Loose shelf for the closed compartment of a cabinet. It carries 20 kg, and the owner can lift it out but must not be able to pull it off its supports by accident.

The compartment is 521 mm wide between its walls, and 360 mm deep from the back panel to the shut door. Four steel pins carry the shelf, two on each wall. They are 5 mm in diameter and stand 12 mm out, with an 8 mm collar, 1 mm thick, against the wall. The rear pins are 44 mm in front of the back panel, the front pins 256 mm further forward. We'd rather not see them.

A 5 mm solid strip will be glued to the front edge afterwards. The room is heated and the load stays on for years. Make 1,600 a year.

Years of steady load make creep the concern. An 18 mm MDF board, 517 x 335 mm, sags 5 × 200 × 517³ / (384 × 2,700 × 162,800) = 0.8 mm at first and perhaps 2.7 mm in the end. That is hardly visible.

The width leaves 2 mm at each wall, and the pins' collars take up half of it. With its front strip the shelf is 340 mm deep and stops 2 mm short of the back.

Four notches in the underside drop over the pins. They are 6 mm wide for a 5 mm pin, and run 13 mm in from the edge where the pin reaches 10. At 11.5 mm deep they swallow the pins and leave 6.5 mm of board above. The shelf can't slide forward until it is lifted.

The board is sawn to size. The notches have round ends, as the router leaves them.

CAD program (CadQuery, mm):

```python
"""Side shelf, drawn underside up. Its front faces -Y; y = 0 is the middle of its depth with the front strip on."""

import cadquery as cq

LENGTH = 1600
TUBE, LEG_PLAY = 20, 3                      # a steel leg at each end of the cabinet, and the gap beside it
CASE_W = LENGTH - 2 * (TUBE + LEG_PLAY)
BOARD = 18
INNER_W = CASE_W - 2 * BOARD
BAY = 440                                   # the open bay
CLOSED_BAY = (INNER_W - BAY) / 2 - BOARD
LIP = 5                                     # solid oak on every front edge
SYSTEM = 32
SHELF_D, SHELF_GAP = 340, 2
SIDE_SHELF_W = CLOSED_BAY - 2 * SHELF_GAP
PIN_D = 5
PIN_SPAN = 8 * SYSTEM
NOTCH_W, NOTCH_L, NOTCH_DEEP = 6, 13, (BOARD + PIN_D) / 2
width = SIDE_SHELF_W

board = (
    cq.Workplane("XY", origin=(0, LIP / 2, 0))
    .box(width, SHELF_D - LIP, BOARD, centered=(True, True, False))
    .faces(">Z")
    .workplane(origin=(0, 0, BOARD))
    .rarray(width, PIN_SPAN, 2, 2)
    .slot2D(2 * NOTCH_L, NOTCH_W)
    .cutBlind(-NOTCH_DEEP)
)

result = board
```
